- Moves and loads the jaw of a saw vise. Distances run from the thrust shoulder toward the nut.
- Thrust ring, lever and jaw plate: 19 mm bores, between 0 and 63 mm. The lever and ring push back on the shoulder with about 4 kN.
- Spring collar: 19 mm bore, held by a 4 mm cross pin at 95 mm.
- Fixed bronze nut: Tr18x4, 32 mm long. It stands at 148 to 180 mm with the jaw closed, and at 361 to 393 mm with it 213 mm open.
- Handwheel, behind the shoulder: 14 mm bore, 28.5 mm deep, with a 5 mm cross pin 7 mm from its front face.
- The screw must hold its load when the hand lets go.
- Chips and coolant; 2,000 a year.

Hexagon bar of 25.4 mm gives the thrust shoulder for free: a 12 mm length stays as it is, and the rest is turned down. No separate collar has to be fixed to take the 4 kN. The material is C45, blackened.

Between nut and shoulder the screw is pulled, so it cannot buckle. Its weakest section is the thread's run-out groove, 13.3 mm in diameter: 4,000 N / 139 mm² = 29 N/mm². The 4 mm pitch on a 16 mm mean diameter climbs at 4.5°, which holds by friction.

The journal is 18.94 mm for the 19 mm bores. The thread runs from 110 to 386 mm. With the jaw fully open, 25 of the nut's 32 mm are still on it; about five full turns of 100 mm² each then carry the 4 kN with 8 N/mm², which bronze bears. A 2.5 mm chamfer starts the thread in the nut. The handwheel's stub is 13.97 mm and 28 mm long.

The part in build123d (millimetres):

```python
"""Vise screw, along x, with the nut toward +x. The thrust shoulder, from which the brief measures, is at x = -574."""

from math import cos, pi, radians, sin, tan
from build123d import *

CUT = Mode.SUBTRACT
WORK_Z = 890
VISE_Y = 91
VISE_Z = -11
VISE_SCREW_D = 18
VISE_PITCH = 4
VISE_ROOT = 13.5
VISE_GAP = 1.5
VISE_FLANK = 15
VISE_JOURNAL = 19
THRUST_X = (-574, -562)
COLLAR_X = -484
HANDWHEEL_X = -586
CRANK_ANGLE = 33
COLLAR_L = 10
WHEEL_BORE = 14
WHEEL_PIN_Z = 7


def spot(frame, *point):
    return (frame * Pos(*point)).position


def way(frame, *direction):
    return spot(frame, *direction) - frame.position


def circle_of(d, count, start=0):
    return [(d / 2 * cos(radians(start + 360 * k / count)), d / 2 * sin(radians(start + 360 * k / count))) for k in range(count)]


TABLE = Pos(0, 0, WORK_Z)
VISE = TABLE * Pos(0, VISE_Y, VISE_Z)
HANDWHEEL = VISE * Pos(HANDWHEEL_X, 0, 0) * Rot(CRANK_ANGLE, 0, 0) * Rot(0, -90, 0)


def across(axis, start, end, frame):
    low, high = sorted((start, end))
    plane = {"X": Plane.YZ.offset(low), "Y": Plane.XZ.offset(-high), "Z": Plane.XY.offset(low)}[axis]
    return Plane(frame * plane.location) if frame else plane


def outline(points, radius=0):
    """A polygon as a face; a third number in a point is that corner's radius."""
    flat = [p[:2] for p in points]
    area = sum(a[0] * b[1] - a[1] * b[0] for a, b in zip(flat, flat[1:] + flat[:1]))
    face = Face(Wire.make_polygon(flat if area > 0 else flat[::-1]))
    for p in points:
        if r := p[2] if len(p) > 2 else radius:
            face = face.fillet_2d(r, [face.vertices().sort_by_distance((*p[:2], 0))[0]])
    return face


def prism(axis, points, start, end, mode=Mode.ADD, radius=0, frame=None):
    with BuildSketch(across(axis, start, end, frame)) as section:
        add(outline(points, radius))
    extrude(section.sketch, abs(end - start), mode=mode)


def boss(axis, d, start, end, places=((0, 0),), mode=Mode.ADD, frame=None):
    with BuildSketch(across(axis, start, end, frame)) as section:
        with Locations(*places):
            Circle(d / 2)
    extrude(section.sketch, abs(end - start), mode=mode)


def holes(axis, d, start, end, places=((0, 0),), frame=None):
    boss(axis, d, start, end, places, CUT, frame)


def hexagon(axis, flats, start, end, place=(0, 0), mode=Mode.ADD):
    prism(axis, [(place[0] + a, place[1] + b) for a, b in circle_of(flats / cos(pi / 6), 6)], start, end, mode)


def turned(profile, mode=Mode.ADD, frame=None, arc=360):
    """Revolves (radius, z) points about z."""
    frame = frame or Location()
    with BuildSketch(Plane(frame * Plane.XZ.location)) as section:
        add(outline(profile))
    revolve(section.sketch, Axis(frame.position, way(frame, 0, 0, 1)), arc, mode=mode)


ALONG_X = Rot(0, 90, 0)
VISE_THREAD_X, VISE_RELIEF, VISE_TAIL_X, VISE_FLATS = (COLLAR_X + 12, -188), 8, HANDWHEEL_X - 28, 25.4


def trapezoid_grooves(floor, mouth, first, last):
    """Cuts the right-hand Tr groove along x, between the diameters floor and mouth; it crosses +y at first, and at each pitch up to last."""
    half = VISE_GAP / 2 + abs(mouth - floor) / 2 * tan(radians(VISE_FLANK))
    section = outline([(-VISE_GAP / 2, floor / 2), (VISE_GAP / 2, floor / 2), (half, mouth / 2), (-half, mouth / 2)])
    turn = Solid.sweep(section, Plane.YZ * Edge.make_helix(VISE_PITCH, VISE_PITCH, floor / 2), is_frenet=True)
    add([Pos(x, 0, 0) * turn for x in range(first, last + 1, VISE_PITCH)], mode=CUT, clean=False)


(start, end), tail, stub, r = VISE_THREAD_X, VISE_TAIL_X, WHEEL_BORE / 2 - 0.015, VISE_JOURNAL / 2 - 0.03
with BuildPart() as screw:
    turned([(0, tail), (stub - 1, tail), (stub, tail + 1), (stub, HANDWHEEL_X), (r, HANDWHEEL_X), (r, start - 0.5), (r - 0.5, start), (VISE_ROOT / 2 - 0.1, start), (VISE_ROOT / 2 - 0.1, start + VISE_RELIEF),
            (VISE_SCREW_D / 2, start + VISE_RELIEF), (VISE_SCREW_D / 2, end - 2.5), (VISE_SCREW_D / 2 - 2.5, end), (0, end)], frame=ALONG_X)
    hexagon("X", VISE_FLATS, HANDWHEEL_X, THRUST_X[0])
    holes("X", 5, -10, 10, [(0, WHEEL_PIN_Z)], VISE.inverse() * HANDWHEEL)
    holes("Z", 4, -10, 10, [(COLLAR_X + COLLAR_L / 2, 0)])
    trapezoid_grooves(VISE_ROOT, VISE_SCREW_D + 0.5, start + VISE_PITCH, end)

result = screw.part
```
